- One side wall of a box under a conveyor, in which spare belt hangs. Fingers must stay out.
- Datum: x from the box's middle toward the drive; depths below the shafts' plane; "in" from the frame's outer face.
- The frame's underside is 40 deep and ends at x 161. It has tapped M4 holes 10.5 in, at x −219, −99, 21 and 141.
- Two roller axles, tapped M8, end against the wall's inside at x −184 and 91, 98.7 deep.
- A removable tray forms floor and ends, with inner faces 170.5 deep and at x ±239.5. Its M5 screws enter 11 in: through the ends 75 deep, through the floor at x ±200.
- The belt leaves over the −x end, 57 deep at its lowest. It enters at the drive end, where the tray rises to 32 deep.
- A bearing plate lies on the frame's face there, down to 47 deep.
- Load: 50 N, half of tray, rollers and belt.
- 200 a year, without press tools.

The bearing plate passes outside this wall, so the wall hangs flush with the frame's face and all its flanges turn inward. It is 1.5 mm DC01, laser-cut, folded on straight lines and powder coated.

The top flange, 16 mm deep, lies under the frame and stops where the frame ends. Four M4 screws hold it. The wall hangs 9.8 mm outside them, and the flange pries on its inner edge, 5.5 mm beyond them. With the wall's own 9 N that makes up to (50 + 9) × 15.3 / 5.5 / 4 = 41 N on each, still little for an M4.

The floor and end flanges are 20 mm deep and lie inside the tray. The sheet is too thin for an M5 thread, with less than two turns in it, so four 6.4 mm holes take clinch nuts and the tray can come off often.

Two 9 mm holes take the bolts of the roller axles, which also tie this wall to the far one.

The end flanges stop 66 mm deep, 9 below the leaving belt. Past the frame's end the wall stops 44.5 mm deep, behind the bearing plate's lower edge. At the drive end a 30 mm ear takes it up to 32 deep, level with the tray, and closes the side of the belt's run-in, all but a slit 4.5 mm wide beside the tray, which a finger doesn't pass.

CAD program (CadQuery, mm):

```python
"""Outer sag side."""

import math
import cadquery as cq

DRIVE_AT = 650  # the drive shaft; places along the conveyor count from the end of its curve
JOINT_AT = 100
CLEAR = {4: 4.5, 5: 5.5, 6: 6.6, 8: 9}
PLATE_CORNER = 2
PROFILE_H = 80
STRAIGHT_L = 520
FLANGE_W = 16
KEEPER_IN = 10.5  # the frame's tapped M4 holes, from its outer face
STRAIGHT_MID = JOINT_AT + STRAIGHT_L / 2
HANGER_PITCH, HANGER_HOLES = 120, 5  # tapped M4 in the frame's underside, where a key passes the rollers; the first lies outside this box
HANGERS_AT = [STRAIGHT_MID + (k - HANGER_HOLES // 2) * HANGER_PITCH for k in range(1, HANGER_HOLES)]
LIP_Z = 57
GUIDE_GAP = 10
RETURN_LEG = 208
PITCH = 25.4
BELT_T = 12
SHEET = 1.5
BEND_R = 1.5
SAG_FROM, SAG_TO, SAG_DOWN = RETURN_LEG + GUIDE_GAP, DRIVE_AT + 50, 172
SAG_L, SAG_MID = SAG_TO - SAG_FROM, (SAG_FROM + SAG_TO) / 2
SAG_FRONT_Z, SAG_FLANGE, SAG_SCREW_IN = -66, 20, 11
SAG_REAR_Z, SAG_EAR = -32, 30  # the belt runs into the box through a gap of under 5, which an ear on each side closes
SAG_SCREW_Z, SAG_SCREW_X, CLINCH_HOLE = -75, 200, 6.4
SNUB_BACK = 100  # a snub roller wraps the belt nearly half round the drive sprockets
ROLLERS_AT = (DRIVE_AT - SNUB_BACK, 275)
ROLLER_D = 80
RETURN_Z = BELT_T / 2 - LIP_Z
BACK_FLEX_R = math.hypot((ROLLER_D + BELT_T) / 2, PITCH / 2)
ROLLER_Z = RETURN_Z - BACK_FLEX_R


def folded(points):
    """Section of sheet with square folds: the points follow its outside, anticlockwise."""
    outside = [cq.Vector(*p) for p in points]
    inward = [cq.Vector(a.y - b.y, b.x - a.x).normalized() * SHEET for a, b in zip(outside, outside[1:])]
    inside = [p + before + after for p, before, after in zip(outside, [cq.Vector(), *inward], [*inward, cq.Vector()])]
    section = cq.Sketch().polygon([*outside, *inside[::-1], outside[0]])
    for corners, radius in ((outside, BEND_R + SHEET), (inside, BEND_R)):
        for corner in corners[1:-1]:
            section = section.reset().vertices(cq.selectors.NearestToPointSelector(corner.toTuple())).fillet(radius)
    return section.reset()


def make_inner_sag_side():
    """Flush with the frame's face at y = 0; its top flange is screwed under the profile."""
    half, top, bottom, bend = SAG_L / 2 - SHEET, -PROFILE_H / 2, SHEET - SAG_DOWN, BEND_R + SHEET
    hanger_end, low = JOINT_AT + STRAIGHT_L - SAG_MID, bottom + bend + SHEET
    flat_end = half - bend - SHEET

    ends = (
        cq.Workplane("XY", origin=(0, 0, low))
        .placeSketch(folded([(-half, SAG_FLANGE), (-half, 0), (half, 0), (half, SAG_FLANGE)]))
        .extrude(SAG_FRONT_Z - low)
    )
    lower = (
        cq.Workplane("YZ", origin=(-flat_end, 0, 0))
        .placeSketch(folded([(0, top - bend - SHEET), (0, bottom), (SAG_FLANGE, bottom)]))
        .extrude(2 * flat_end)
    )
    upper = (
        cq.Workplane("YZ", origin=(-half, 0, 0))
        .placeSketch(folded([(FLANGE_W, top), (0, top), (0, SAG_FRONT_Z + SHEET)]))
        .extrude(half + hanger_end)
    )
    ear = (
        cq.Workplane("XY")
        .box(SAG_EAR, SHEET, SAG_EAR, centered=False)
        .edges("|Y")
        .fillet(PLATE_CORNER)
        .translate((flat_end - SAG_EAR, 0, SAG_REAR_Z - SAG_EAR))
    )
    side = (
        ends.union(lower).union(upper).union(ear)
        .edges()
        .filter(lambda e: abs(e.Length() - SHEET) < 1e-6 and FLANGE_W - 1 < e.Center().y < SAG_FLANGE + 1)
        .fillet(PLATE_CORNER)
    )

    # round end of the relief
    relief = cq.Workplane("XZ").center(-flat_end, SAG_FRONT_Z + SHEET / 2).circle(SHEET).extrude(-2 * SHEET)
    hangers = (
        cq.Workplane("XY", origin=(0, 0, top))
        .pushPoints([(at - SAG_MID, KEEPER_IN) for at in HANGERS_AT])
        .circle(CLEAR[4] / 2)
        .extrude(-2 * SHEET)
    )
    # the tray's screws, through both ends and the lower flange
    end_screws = (
        cq.Workplane("YZ")
        .center(SAG_SCREW_IN, SAG_SCREW_Z)
        .circle(CLINCH_HOLE / 2)
        .extrude(SAG_L / 2, both=True)
    )
    lower_screws = (
        cq.Workplane("XY", origin=(0, 0, -SAG_DOWN))
        .pushPoints([(end * SAG_SCREW_X, SAG_SCREW_IN) for end in (-1, 1)])
        .circle(CLINCH_HOLE / 2)
        .extrude(3 * SHEET)
    )
    rollers = (
        cq.Workplane("XZ")
        .pushPoints([(at - SAG_MID, ROLLER_Z) for at in ROLLERS_AT])
        .circle(CLEAR[8] / 2)
        .extrude(-2 * SHEET)
    )
    return side.cut(relief).cut(hangers).cut(end_screws).cut(lower_screws).cut(rollers)


result = make_inner_sag_side().mirror("XZ")
```
